The body of a small electric gripper carries its motor, lead screw and jaw rail. Datum: middle of the base, x along the body, z up.
- Rail on top at z = 70, 35 wide: six M3 at x = 0 and ±43.5, y = ±14, and two 3 mm dowels at x = ±22, y = 14. End plates at x = ±53, each on four M2.5 at y = ±14, z = 4 and 66. Behind the right one sits the board's carrier, 28 square and 5 thick, centred at z = 25.25.
- Motor 28 square, axis at z = 23.6, front face at x = -34.5, shaft to the left; a belt joins it to the screw there, whose pulley is clamped from above. The motor hangs on a 3 mm plate, held by four M2.5 at y = ±11.5, z = 42.5 and y = ±6, z = 5.5. An M2 screw through the base at x = -36 draws this plate down to tighten the belt.
- Screw axis at z = 54.5. Bearings: 19 x 6 with its inner face at x = 42.5, held by a retainer; 13 x 4 starting at x = -34.25. They must be in line.
- The jaw brackets' forks, 16 wide, hang to z = 49.5 and travel along the screw, which needs greasing from the front. The right fork has a lug in front, 7 wide, out to y = -13 and from z = 59.75 to 61.75; it stands at x = 33 with the jaws open and at x = 13 with them closed. A flat sensor lead, 2.5 wide, hangs from it in a loop of radius 7.5, then goes down to the board beside the motor.
- Base: four M4 on 40 x 24. Back: four M4 on 60 x 50, centred at z = 30.
- Dry rooms, knocks, light weight. 1,200 a year.

The bearings decide how I cut this piece. Their seats must share one axis, so both are bored from the right in one clamping, through steps that only get smaller: 19, a 16.5 shoulder, then 13. The 19 seat is 5.9 deep, which leaves the ring 0.1 proud for the retainer to clamp.

I mill it from 6061-T6 and anodise it. A die casting would still need these seats, the faces and all the threads machined, and 1,200 a year is few to spread a die over.

The motor room is 30 square and runs right through, with 2.5 mm side walls. Above it, the screw chamber is 18 wide, 1 mm clear of the brackets' forks on each side. Its 8.5 mm walls take the upper back M4 threads, 6 deep with a 7 mm drill hole, without breaking through. The belt room is open upward, so a key reaches the pulley. A 59.5 x 15.5 window in the front lets grease in. The right fork's lug reaches 4 mm past the chamber's wall, so it travels in this window, above the lead's loop, which is 15 high. A notch from the top lets the lug down into the window, and gives it room with the jaws open, when it stands 1.75 mm past the window's end.

CAD program (CadQuery, mm):

```python
"""Housing."""

import math
import cadquery as cq

PITCH = {2: 0.4, 2.5: 0.45, 3: 0.5, 4: 0.7}
CLEAR = {2: 2.2, 2.5: 2.7, 3: 3.4}
SINK = {2: 4.4, 2.5: 5.5, 3: 6.3}  # countersinks for ISO 7046 heads
BREAK, EDGE = 0.3, 0.2  # lead-ins; bevels of the outer edges and seams
FIT = 0.02  # the rail's dowel holes are reamed so much under, for a press fit
LENGTH, WIDTH, HEIGHT = 110, 35, 70
PLATE = 2  # end plates and oval cover
HALF = LENGTH / 2 - PLATE  # the housing's end faces
FOOT_CHAMFER = 2
END_SCREWS = [(y, z) for z in (4, 66) for y in (-14, 14)]
SCREW_Z = 54.5
COVER_X, COVER_L, COVER_W, COVER_PITCH, COVER_PLAY = 5, 83, 18, 65, 0.25
WINDOW_L, WINDOW_W, WINDOW_R, COVER_TAP = 59.5, 15.5, 4.25, 9  # for grease; its roof and sill guide the sensor lead's loop
CHAMBER_X, CHAMBER_W, CHAMBER_FLOOR, CHAMBER_R = (-30, 41.5), 18, 46, 4.25
RELIEF_FLOOR = 63  # way of the left bracket over the bearing wall
NOTCH_X, NOTCH_Y, NOTCH_FLOOR, NOTCH_R = (26, 38.5), -14, 58.5, 2.25  # way of the right bracket's lug down into the window
CAVITY, CAVITY_R = 30, 6.1  # motor room
BELT_X, BELT_R = -34.5, 4.25  # floor and corners of the belt room
BELT_ROOM_TOP, BELT_ROOM_FOOT, BELT_FOOT_W = 47, 2, 20
LEAD_HOLE, LEAD_HOLE_AT = 3, (29, -11.25)  # the sensor lead's hole through the window's sill: diameter, and place in x and y
BASE_HOLES, BACK_HOLES, BACK_Z = (40, 24), (60, 50), 30  # M4 mounting patterns
MOUNT_DEPTH, MOUNT_DOWEL, DOWEL_DEPTH = 6, 3, 4.5
END_TAP = 5
MOTOR_PLATE_TAP = 6
RAIL_TAP = 5.5
RAIL_SCREWS = [(x, y) for x in (-43.5, 0, 43.5) for y in (-14, 14)]
RAIL_DOWELS = [(-22, 14), (22, 14)]
THREAD_X = (-30.25, 42)
FIXED_BEARING, FLOATING_BEARING = (6, 19, 6), (5, 13, 4)  # 626 and 695: bore, outside, width
SHIM = (6, 10, 0.5)
SHOULDER_D = 16.5
RING_PROUD = 0.1
FIXED_X = THREAD_X[1] + SHIM[2]
RETAINER_X = FIXED_X + FIXED_BEARING[2]
RECESS_X = RETAINER_X - RING_PROUD
RETAINER_D = 22
RETAINER_EAR = 6
RETAINER_PITCH = 25
RETAINER_PLAY = 0.3
BELT_PITCH = 2
BELT_TEETH = 51
MOTOR_TEETH = 16
SCREW_TEETH = 24
MOTOR_R, SCREW_R = (teeth * BELT_PITCH / (2 * math.pi) for teeth in (MOTOR_TEETH, SCREW_TEETH))
SPAN = (BELT_TEETH - (MOTOR_TEETH + SCREW_TEETH) / 2) * BELT_PITCH / 2
CENTRES = round(SPAN - (SCREW_R - MOTOR_R) ** 2 / (2 * SPAN), 2)
MOTOR_Z = SCREW_Z - CENTRES
MOTOR_PLATE_T = 3
MOTOR_PLATE_SCREWS = [(-11.5, 42.5), (11.5, 42.5), (-6, 5.5), (6, 5.5)]
JACK_X = BELT_X - MOTOR_PLATE_T / 2  # a screw in the base draws the plate down
CAP_Z = 25.25
RECESS_H, RECESS_DEPTH, RECESS_R = 29.5, 5.5, 3.25  # room for the carrier


def right_face(x):
    return cq.Workplane("YZ", origin=(x, 0, 0))


def left_face(x):
    return cq.Workplane(cq.Plane((x, 0, 0), (0, -1, 0), (-1, 0, 0)))


def front_face(y):
    return cq.Workplane("XZ", origin=(0, y, 0))


def back_face(y):
    return cq.Workplane(cq.Plane((0, y, 0), (-1, 0, 0), (0, 1, 0)))


def top_face(z):
    return cq.Workplane("XY", origin=(0, 0, z))


def under_face(z):
    return cq.Workplane(cq.Plane((0, 0, z), (1, 0, 0), (0, 0, -1)))


def bore(part, face, points, d, depth, lead_in=0):
    """A hole down from each of the points on a face."""
    places = part.copyWorkplane(face).pushPoints(points)
    if lead_in:
        return places.cskHole(d, d + 2 * lead_in, 90, depth)
    return places.hole(d, depth)


def tapped(part, face, points, d, depth):
    """A blind thread, with the tap drill one and a half pitches deeper."""
    part = bore(part, face, points, d, depth)
    return bore(part, face, points, d - PITCH[d], depth + 1.5 * PITCH[d])


def countersunk(part, face, points, d, depth):
    return bore(part, face, points, CLEAR[d], depth, (SINK[d] - CLEAR[d]) / 2)


def grid(dx, dy):
    """The four corners of a hole pattern."""
    return [(x, y) for x in (-dx / 2, dx / 2) for y in (-dy / 2, dy / 2)]


def window(x0, x1, y0, y1, r):
    """A rectangle between limits, with corners of radius r."""
    return (
        cq.Sketch()
        .push([((x0 + x1) / 2, (y0 + y1) / 2)])
        .rect(x1 - x0, y1 - y0)
        .reset()
        .vertices()
        .fillet(r)
    )


def symmetric(half):
    """All corners from those on the +x side, listed upward."""
    return half + [(-x, *rest) for x, *rest in half[::-1]]


def body_section():
    w, c = WIDTH / 2, FOOT_CHAMFER
    return symmetric([(w - c, 0), (w, c), (w, HEIGHT)])


def motor_room():
    return window(-CAVITY / 2, CAVITY / 2, MOTOR_Z - CAVITY / 2, MOTOR_Z + CAVITY / 2, CAVITY_R)


def carrier_recess():
    return window(-CAVITY / 2, CAVITY / 2, CAP_Z - RECESS_H / 2, CAP_Z + RECESS_H / 2, RECESS_R)


def chamber():
    return window(*CHAMBER_X, -CHAMBER_W / 2, CHAMBER_W / 2, CHAMBER_R)


def bracket_way():
    return window(BELT_X - CHAMBER_R, CHAMBER_X[0] + 2 * CHAMBER_R, -CHAMBER_W / 2, CHAMBER_W / 2, CHAMBER_R)


def lug_notch():
    return window(*NOTCH_X, NOTCH_Y, NOTCH_R - CHAMBER_W / 2, NOTCH_R)


def cover_window():
    return window(COVER_X - WINDOW_L / 2, COVER_X + WINDOW_L / 2, SCREW_Z - WINDOW_W / 2, SCREW_Z + WINDOW_W / 2, WINDOW_R)


def belt_room():
    foot, w, r = MOTOR_Z - CAVITY / 2, CAVITY / 2, BELT_R
    corners = symmetric([(BELT_FOOT_W / 2, BELT_ROOM_FOOT, r), (BELT_FOOT_W / 2, foot, 0.5), (w, foot, r), (w, BELT_ROOM_TOP, r), (CHAMBER_W / 2, BELT_ROOM_TOP, 1), (CHAMBER_W / 2, HEIGHT, 0)])
    room = left_face(BELT_X).polyline([c[:2] for c in corners]).close().extrude(HALF + BELT_X)
    middle = (BELT_X - HALF) / 2
    for y, z, radius in corners:
        if radius:
            room = room.edges(cq.selectors.NearestToPointSelector((middle, y, z))).fillet(radius)
    return room


def retainer_recess(play):
    depth = HALF - RECESS_X
    ear = RETAINER_EAR + 2 * play
    ears = right_face(RECESS_X).center(0, SCREW_Z).slot2D(RETAINER_PITCH + ear, ear).extrude(depth)
    return (
        right_face(RECESS_X)
        .center(0, SCREW_Z)
        .circle(RETAINER_D / 2 + play)
        .extrude(depth)
        .union(ears)
        .edges("|X")
        .filter(lambda e: abs(e.Center().y) < RETAINER_D / 2)  # where the ears meet the disc
        .fillet(2 - play)
    )


housing = (
    right_face(-HALF)
    .polyline(body_section())
    .close()
    .extrude(2 * HALF)
    .edges("<X or >X or >Z")
    .chamfer(EDGE)
)

# motor room, belt room, and the recesses of carrier and retainer
housing = (
    housing.cut(right_face(HALF).placeSketch(motor_room()).extrude(-2 * HALF))
    .cut(belt_room())
    .cut(right_face(HALF).placeSketch(carrier_recess()).extrude(-RECESS_DEPTH))
    .cut(retainer_recess(RETAINER_PLAY))
)

# screw chamber
housing = (
    housing.cut(top_face(CHAMBER_FLOOR).placeSketch(chamber()).extrude(HEIGHT))
    .cut(top_face(RELIEF_FLOOR).placeSketch(bracket_way()).extrude(HEIGHT))
    .cut(top_face(NOTCH_FLOOR).placeSketch(lug_notch()).extrude(HEIGHT))
)
housing = bore(housing, top_face(SCREW_Z), [LEAD_HOLE_AT], LEAD_HOLE, CENTRES)

# both bearing seats, in line from the right
seat = right_face(RECESS_X)
axis = [(0, SCREW_Z)]
housing = bore(housing, seat, axis, FIXED_BEARING[1], RECESS_X - FIXED_X, BREAK)
housing = bore(housing, seat, axis, SHOULDER_D, RECESS_X - COVER_X)
housing = bore(housing, seat, axis, FLOATING_BEARING[1], RECESS_X - BELT_X)
housing = tapped(housing, seat, [(-RETAINER_PITCH / 2, SCREW_Z), (RETAINER_PITCH / 2, SCREW_Z)], 2.5, END_TAP)

# seat of the oval cover and the window behind it
housing = housing.cut(
    front_face(-WIDTH / 2)
    .center(COVER_X, SCREW_Z)
    .slot2D(COVER_L + 2 * COVER_PLAY, COVER_W + 2 * COVER_PLAY)
    .extrude(-PLATE)
).cut(front_face(-WIDTH / 2).placeSketch(cover_window()).extrude(-WIDTH / 2))
cover_screws = [(COVER_X - COVER_PITCH / 2, SCREW_Z), (COVER_X + COVER_PITCH / 2, SCREW_Z)]
housing = bore(housing, front_face(PLATE - WIDTH / 2), cover_screws, 3, COVER_TAP)

# threads and dowels of end plates, motor plate and rail
for end in (right_face(HALF), left_face(-HALF)):
    housing = tapped(housing, end, END_SCREWS, 2.5, END_TAP)
housing = tapped(housing, left_face(BELT_X), MOTOR_PLATE_SCREWS, 2.5, MOTOR_PLATE_TAP)
housing = tapped(housing, top_face(HEIGHT), RAIL_SCREWS, 3, RAIL_TAP)
housing = bore(housing, top_face(HEIGHT), RAIL_DOWELS, MOUNT_DOWEL - FIT, DOWEL_DEPTH, BREAK)

# mounting faces: base and back
base = under_face(0)
housing = tapped(housing, base, grid(*BASE_HOLES), 4, MOUNT_DEPTH)
housing = bore(housing, base, [(-BASE_HOLES[0] / 2, 0), (BASE_HOLES[0] / 2, 0)], MOUNT_DOWEL, DOWEL_DEPTH, BREAK)
housing = countersunk(housing, base, [(JACK_X, 0)], 2, BELT_ROOM_FOOT)
back = back_face(WIDTH / 2).center(0, BACK_Z)
housing = tapped(housing, back, grid(*BACK_HOLES), 4, MOUNT_DEPTH)
housing = bore(housing, back, [(0, -BACK_HOLES[1] / 2), (0, BACK_HOLES[1] / 2)], MOUNT_DOWEL, DOWEL_DEPTH, BREAK)

result = housing
```
